Two of these stand end to end at each of four corners and form the frame of an 11 kg benchtop vacuum concentrator, which makes 12,000 a year for 1,500 machines. Measured up the axis from its lower seat at z 0, each one must meet the next metal face at z 121, where an M8 thread 17 mm deep awaits it, and between z 118 and 121 it passes an 18.6 mm hole in a 3 mm plastic housing wall, which it holds captive; at z 0 it receives an M8 thread that reaches up to 15 mm in. A corner carries 11 × 9.81/4 = 27 N, the frame must not sway near the rotor's 1,400 rpm, the chamber above may reach 75 °C, and the space around the axis is 30 mm across.

Stiffness sizes this part, since 27 N even on its thinnest section, 6.2 mm across, would be only 0.9 MPa. I turn it from 6061-T6 hexagon bar, 22 mm across flats. The bar's own flats take the spanner, and its 25.4 mm corners fit the 30 mm space. The frame's sway should then lie at 2,100 to 2,400 rpm, an estimate still to be tested.

The hexagon is 117.8 mm long and ends in an 18 mm neck, 3.2 mm long. The neck passes the housing wall and seats on the metal beyond, at z 121, so that the joint is tightened metal on metal. A 3 mm neck would have no length to spare: a wall moulded 0.1 mm over its 3 mm would hold the metal faces 0.1 mm apart, and the joint would clamp on plastic, which creeps. The further 0.2 mm gives a 3 mm wall 0.2 mm of play, and the metal faces still meet if the wall is moulded 0.1 mm over. The hexagon's shoulder overlaps the 18.6 mm hole by 1.7 mm at the flats and keeps the wall captive.

The M8 stud projects 15 mm into a 17 mm thread, so it cannot bottom before the neck seats. A 2.5 mm relief at its root keeps the thread's run-out clear of that seat. The lower end has a 17 mm deep M8 thread for the same reason.

The model, in OpenSCAD:

```openscad
// Pillar.

$fn = 96;

WALL = 3;
WALL_PLAY = 0.2;  // the neck outreaches the housing wall, so that it seats on metal
PILLAR_L = 117.8;
PILLAR_HEX = 22;
PILLAR_NECK = 18;
PILLAR_STUD = 15;  // M8
PILLAR_RELIEF = [6.2, 2.5];
M8_DEPTH = 17;
STUD_CHAMFER = 0.9;
eps = 0.01;

module rod(d, z0, z1) {
    translate([0, 0, z0])
        cylinder(d = d, h = z1 - z0);
}

// flats: width across flats, with a corner on +x
module hexagon(flats, z0, z1) {
    translate([0, 0, z0])
        cylinder(d = flats / cos(30), h = z1 - z0, $fn = 6);
}

neck = PILLAR_L + WALL + WALL_PLAY;
relief = PILLAR_RELIEF[0];
width = PILLAR_RELIEF[1];

module pillar() {
    top = neck + PILLAR_STUD;
    difference() {
        union() {
            hexagon(PILLAR_HEX, 0, PILLAR_L);
            rod(PILLAR_NECK, PILLAR_L, neck);
            rod(relief, neck, neck + width);
            rod(8, neck + width, top - STUD_CHAMFER);
            translate([0, 0, top - STUD_CHAMFER])
                cylinder(d1 = 8, d2 = 8 - 2 * STUD_CHAMFER, h = STUD_CHAMFER);
        }
        rod(8, -eps, M8_DEPTH);
    }
}

pillar();
```
